We need the rear top of a small field rover's welded hull, one a year. It closes the hull, admits an equipment tray and carries a lid.

x is from the centreline, y rearward from mid-wheelbase, z from the ground.
- Side walls: outer faces at x ±147. Their openings must be covered; the lower edges rise from z 230 at y -63 to z 264 at y 280.
- Tail wall: outer face y 280, top z 302. It may pull rearward with 420 N at z 280, shared evenly by four screws at x -122, -74, -26 and 22.
- Sloping front deck: meets ours at y -63, z 305.
- Tray: 240 wide, y -30 to 240, lowered from above; its equipment reaches y 248.
- Lid blocks, welded on top: x 129 to 144 on both sides, and y 261 to 276 at the rear.
- Tyres: inner faces at x ±158.

It works outdoors in rain and dust.

The deck has to close the top and hide the side openings, so one folded channel does both. I laser-cut it from 3 mm 5052-H32, which folds and welds well, and powder-coat it with the hull.

It is 300 mm wide outside and 294 inside, so its skirts lap the side walls and stay 8 mm off the tyres. They are 87 mm deep in front and 53 at the tail, 12 mm below the openings' edges. The 3 mm inside bend leaves the top flat out to x ±144, where the lid blocks end.

The hatch is 248 x 291 mm with 8 mm corners. The tray passes with 4 mm each side, and its equipment with 8 mm behind. The blocks keep 5 mm from the hatch's edge.

Beside the hatch, two flat rims 20 mm wide carry the tail's pull. The one nearer the screws takes 288 N of it: 288 / (20 x 3) = 4.8 MPa, even without the skirts.

The strip behind the hatch, 24 mm wide, works harder, as it must bend to bring the pull to the rims. Over the 268 mm between their middles the screws bend it with 16 N m: 16000 / (3 x 24² / 6) = 56 MPa. Welding softens 5052 to a yield of about 65 MPa, so the strip holds by a small margin even alone; the tail wall, welded along it, adds to that.

The model, in build123d:

```python
"""Rear deck."""

import math
from build123d import *

X, Y, Z = Vector(1, 0, 0), Vector(0, 1, 0), Vector(0, 0, 1)


def sin(angle):
    return math.sin(math.radians(angle))


def tan(angle):
    return math.tan(math.radians(angle))


HULL_T, HULL_BEND = 3, 3
HULL_IN = 144  # half width inside
HULL_OUT = HULL_IN + HULL_T
DECK_HALF = HULL_OUT + HULL_T
RIDGE_Y = -63
TAIL_Y = 280
DECK_Z = 305
SKIRT_Z = (178, 218, 252)  # lower edge at the nose, the ridge and the tail
HATCH_HALF, HATCH_Y = 124, (-35, 256)


def outline(points):
    """A flat face through (x, y) or (x, y, corner radius) points."""
    runs = []
    for k, point in enumerate(points):
        here, radius = Vector(*point[:2]), point[2] if len(point) > 2 else 0
        back, on = ((Vector(*points[i % len(points)][:2]) - here).normalized() for i in (k - 1, k + 1))
        half = back.get_angle(on) / 2
        reach = radius / tan(half)
        runs.append([here + back * reach, here + (back + on).normalized() * (radius / sin(half) - radius), here + on * reach] if radius else [here])
    edges = []
    for run, following in zip(runs, runs[1:] + runs[:1]):
        edges += [Edge.make_three_point_arc(*run)] if len(run) > 1 else []
        edges += [Edge.make_line(run[-1], following[0])] if (run[-1] - following[0]).length > 1e-6 else []
    face = Face(Wire(edges))
    return face if face.normal_at().Z > 0 else -face


def folded(line, thickness, radius):
    """The section of a bent sheet. The metal lies left of the line."""
    ways = [(Vector(*b) - Vector(*a)).normalized() for a, b in zip(line, line[1:])]
    near, far = [], []
    for point, before, after in zip(line, ways[:1] + ways, ways + ways[-1:]):
        turn = before.cross(after).Z
        other = Vector(*point) + Z.cross(before + after) * (thickness / (1 + before.dot(after)))
        bent = abs(turn) > 1e-6
        near.append((*point, bent * (radius + thickness * (turn > 0))))
        far.append((other.X, other.Y, bent * (radius + thickness * (turn < 0))))
    return outline(near + far[::-1])


def channel(half, legs, thickness, radius, top=0):
    """The section of a channel that opens downward."""
    return folded([(half, top - legs), (half, top), (-half, top), (-half, top - legs)], thickness, radius)


def along_x(face, start, end, mode=Mode.ADD):
    """Extrudes a face drawn in y and z."""
    extrude(Plane.YZ.offset(start) * face, end - start, dir=X, mode=mode)


def along_y(face, start, end, mode=Mode.ADD):
    """Extrudes a face drawn in x and z."""
    extrude(Plane.XZ.offset(-start) * face, end - start, dir=Y, mode=mode)


def along_z(face, start, end, mode=Mode.ADD):
    extrude(Plane.XY.offset(start) * face, end - start, dir=Z, mode=mode)


def panel(u0, u1, v0, v1, radius=0):
    return outline([(u0, v0, radius), (u1, v0, radius), (u1, v1, radius), (u0, v1, radius)])


with BuildPart() as deck:
    along_y(channel(DECK_HALF, DECK_Z - SKIRT_Z[1], HULL_T, HULL_BEND, DECK_Z), RIDGE_Y, TAIL_Y)
    along_x(outline([(RIDGE_Y, SKIRT_Z[1]), (TAIL_Y, SKIRT_Z[1]), (TAIL_Y, SKIRT_Z[2])]), -DECK_HALF, DECK_HALF, Mode.SUBTRACT)
    along_z(panel(-HATCH_HALF, HATCH_HALF, *HATCH_Y, 8), DECK_Z - HULL_T, DECK_Z, Mode.SUBTRACT)  # hatch

result = deck.part
```
